This is the fixed axle of a track idler, held at both ends in a sliding yoke. All lengths run from the axle's middle.

The bearings are 35 × 80 × 21, with their inner faces at 7 mm. A pressed-on collar outside each ends at 40.5 mm, and there the yoke's arm must bear on the collar. Each arm has a slot in its inner face, 24 wide and 5 deep, with a round closed end. The track pushes the axle into that end with up to 16.5 kN in all. An M8 countersunk screw comes through each 12 mm arm into the axle.

In a hard turn the idler's rim sees 6 kN upward and 3.6 kN sideways, 116 mm below the axis. It works in mud, and we need 400 a year.

The yoke's slots ask for a spigot at each end: 23.8 in diameter, from 40 to 45 mm. It leaves 0.5 mm to the slot's floor, and its shoulder stands 0.5 mm behind the arm's face. The screws therefore pull the arms onto the collars, which clamp the bearings' inner rings. Half of 16.5 kN on 23.8 × 4 mm of full spigot is 87 MPa.

The seats are 35, and a 44 mm collar in the middle, 14 long, sets the bearings apart. Bending at a bearing's middle is 8.25 kN × 25 mm = 206 N m, about 50 MPa. A hard turn puts 3 kN + 418 N m / 85.5 mm = 7.9 kN on one end, or about 47 MPa, which leaves ample margin.

It is turned from 42CrMo4 bar, 90 mm long, with its journals ground. The M8 threads are 22 deep. The spigots are round, so no milling is needed.

The model, in FreeCAD:

```python
"""Idler shaft."""

import math
import FreeCAD as App
import Part
from FreeCAD import Vector

WALL = 6
FRAME_W = 120
INSIDE = FRAME_W / 2 - WALL
YOKE_PLAY = 1.5  # above, below and at each side
ARM_T = 12
ARM_SLOT = 24
YOKE_W = 2 * (INSIDE - YOKE_PLAY)
SHAFT_END = 4.5
SHAFT_SET_BACK = 0.5
IDLER = dict(bearing=(35, 80, 21), seat=7, shoulder=44, face=YOKE_W / 2 - ARM_T, screw=(8, 22, 27), spigot=ARM_SLOT - 0.2)
TAP_DRILL = {6: 5, 8: 6.8, 10: 8.5, 12: 10.2, 16: 14}


def tan(degrees):
    return math.tan(math.radians(degrees))


def both_ends(half):
    """A turned section from its half at positive z."""
    return half + [(r, -z) for r, z in reversed(half) if z]


def turned(section):
    points = [Vector(r, 0, z) for r, z in section]
    face = Part.Face(Part.makePolygon(points + points[:1]))
    return Part.makeSolid(face.revolve(Vector(0, 0, 0), Vector(0, 0, 1), 360))


def drilled(d, depth):
    """What a drill of 140 degrees takes out, downward from z = 0."""
    return turned([(0, 0), (0, -depth - d / 2 * tan(20)), (d / 2, -depth), (d / 2, 0)])


def shaft_end(wheel):
    return wheel["face"] + SHAFT_END


def shaft_side(wheel):
    """Half of a shaft's outside, from its end to the shoulder; the idler's has a spigot for the yoke."""
    r, end, neck = wheel["bearing"][0] / 2, shaft_end(wheel), wheel["face"] - SHAFT_SET_BACK
    tip = wheel.get("spigot", 2 * r) / 2
    spigot = [(tip, neck), (r - 1, neck), (r, neck - 1)] if tip < r else []
    return [(tip - 0.5, end), (tip, end - 0.5), *spigot, (r, wheel["seat"]), (wheel["shoulder"] / 2, wheel["seat"])]


wheel = IDLER

size, thread_depth, drill_depth = wheel["screw"]
body, pilot = turned(both_ends([(0, shaft_end(wheel)), *shaft_side(wheel)])), drilled(TAP_DRILL[size], drill_depth)
thread = Part.makeCylinder(size / 2, thread_depth, Vector(0, 0, -thread_depth))

shaft = body
for turn in (0, 180):
    for tool in (thread, pilot):
        at_end = tool.translated(Vector(0, 0, shaft_end(wheel)))
        shaft = shaft.cut(at_end.rotated(Vector(0, 0, 0), Vector(1, 0, 0), turn))

result = shaft
Part.show(result)
```
